A robot's folding joint must hold its angle without power, so its worm has to lock. It meets a stock bronze wheel of 30 teeth, module 1.25, made for a single-start worm, with axes 27.75 mm apart, and holds up to 21 N m at the wheel. Measured from the worm's middle, two 10 × 22 × 6 mm angular contact bearings lie 14 to 20 mm out on each side, the worm goes in through the seat of one of them, and a 5 mm motor shaft with two flats 3.5 mm across reaches in to 15.5 mm; the gears run in grease, and ten worms are needed a year.

The worm must lock, so I check its lead angle first. Of the 27.75 mm between the axes the wheel's pitch radius takes 18.75 mm, which leaves 9 mm for the worm. A lead of 3.93 mm on an 18 mm pitch circle is an angle of 4°, and it locks from a friction of tan 4° × cos 20° = 0.065. Greased bronze on steel has about 0.1 at rest, so the worm locks, though strong vibration can still let it creep.

Holding 21 N m, the wheel pushes the worm along its axis with 21/0.01875 = 1,120 N. Shoulders at 14 mm pass this to the bearings.

I turn and thread it from stainless 420, which can be hardened; then the journals are ground and the flanks polished. The thread is 18 mm long and 20.5 mm over its tips, so it passes the 22 mm bearing seat. Necks of 13.4 mm on both sides give the threading tool its run-out.

The motor drives through a closed slot in one end, 3.55 mm wide, which takes the shaft's flats. It is 6.2 mm long and leaves 1.9 mm of journal at each end.

CAD program (build123d, mm):

```python
"""Worm."""

import math
from build123d import *

LEAD_IN = 0.4
K5 = 0.004
TANG = 3.5
WORM_M = 1.25
WORM_D = 18
WORM_L = 18
WORM_PLAY = 0.02
WORM_BEARING, WORM_SEAT = (10, 22, 6, 13.9), 14  # 71900, face to face


def broken(section):
    """The corners of a section with their chamfers cut."""
    corners = []
    for k, (r, z, *chamfer) in enumerate(section):
        if not chamfer:
            corners.append((r, z))
        for other in (section[k - 1], section[(k + 1) % len(section)]) if chamfer else ():
            run = math.dist((r, z), other[:2])
            corners.append((r + (other[0] - r) * chamfer[0] / run, z + (other[1] - z) * chamfer[0] / run))
    return corners


def turned(section, mode=Mode.ADD):
    with BuildSketch(Plane.XZ) as sketch:
        Polygon(*broken(section), align=None)
    revolve(sketch.sketch, Axis.Z, mode=mode)


def outline(*corners):
    """A face through corners (u, v) or (u, v, radius)."""
    turn = sum(a[0] * b[1] - a[1] * b[0] for a, b in zip(corners, corners[1:] + corners[:1]))
    corners = corners if turn > 0 else corners[::-1]
    path, edges = [], []
    for k, (u, v, *radius) in enumerate(corners):
        here = Vector(u, v)
        back, on = ((Vector(c[:2]) - here).normalized() for c in (corners[k - 1], corners[(k + 1) % len(corners)]))
        half, r = math.radians(back.get_angle(on)) / 2, sum(radius)
        path.append((here + back * (r / math.tan(half)), here + (back + on).normalized() * (r / math.sin(half) - r), here + on * (r / math.tan(half)), r))
    for (first, middle, last, r), following in zip(path, path[1:] + path[:1]):
        if r:
            edges.append(Edge.make_three_point_arc(first, middle, last))
        if (following[0] - last).length > 1e-6:
            edges.append(Edge.make_line(last, following[0]))
    return Face(Wire(edges))


def oblong(us, vs, radius=0):
    return outline(*[(u, v, radius) for u, v in ((us[0], vs[0]), (us[1], vs[0]), (us[1], vs[1]), (us[0], vs[1]))])


WORM_END = WORM_SEAT + WORM_BEARING[2]
WORM_LEAD, WORM_TIP, WORM_ROOT, WORM_NECK = math.pi * WORM_M, WORM_D / 2 + WORM_M, WORM_D / 2 - 1.2 * WORM_M, 6.7
WORM_JOURNAL = WORM_BEARING[0] + K5
WORM = [(0, -WORM_END + 0.2), (WORM_JOURNAL / 2, -WORM_END + 0.2, LEAD_IN), (WORM_JOURNAL / 2, -WORM_SEAT), (WORM_NECK, -WORM_SEAT), (WORM_NECK, -WORM_L / 2),
        (WORM_TIP, -WORM_L / 2, 1.5), (WORM_TIP, WORM_L / 2, 1.5), (WORM_NECK, WORM_L / 2), (WORM_NECK, WORM_SEAT), (WORM_JOURNAL / 2, WORM_SEAT),
        (WORM_JOURNAL / 2, WORM_END - 0.2, LEAD_IN), (0, WORM_END - 0.2)]


def worm_gap(r):
    """The width of the worm's groove at radius r."""
    return WORM_LEAD / 2 + WORM_PLAY + 2 * (r - WORM_D / 2) * math.tan(math.radians(20))


groove = Plane.XZ * outline(*[(r, s * worm_gap(r) / 2) for r, s in ((WORM_ROOT, -1), (WORM_TIP + 0.2, -1), (WORM_TIP + 0.2, 1), (WORM_ROOT, 1))])
one_turn = Solid.sweep(groove, Wire([Edge.make_helix(WORM_LEAD, WORM_LEAD, WORM_D / 2)]), is_frenet=True)
with BuildPart() as worm:
    turned(WORM)
    for k in range(-3, 3):
        add(Pos(0, 0, k * WORM_LEAD) * one_turn, mode=Mode.SUBTRACT)
    extrude(Plane.XY.offset(WORM_END) * oblong((-3.1, 3.1), (-TANG / 2 - 0.025, TANG / 2 + 0.025), 1.25), -5, mode=Mode.SUBTRACT)

result = worm.part
```
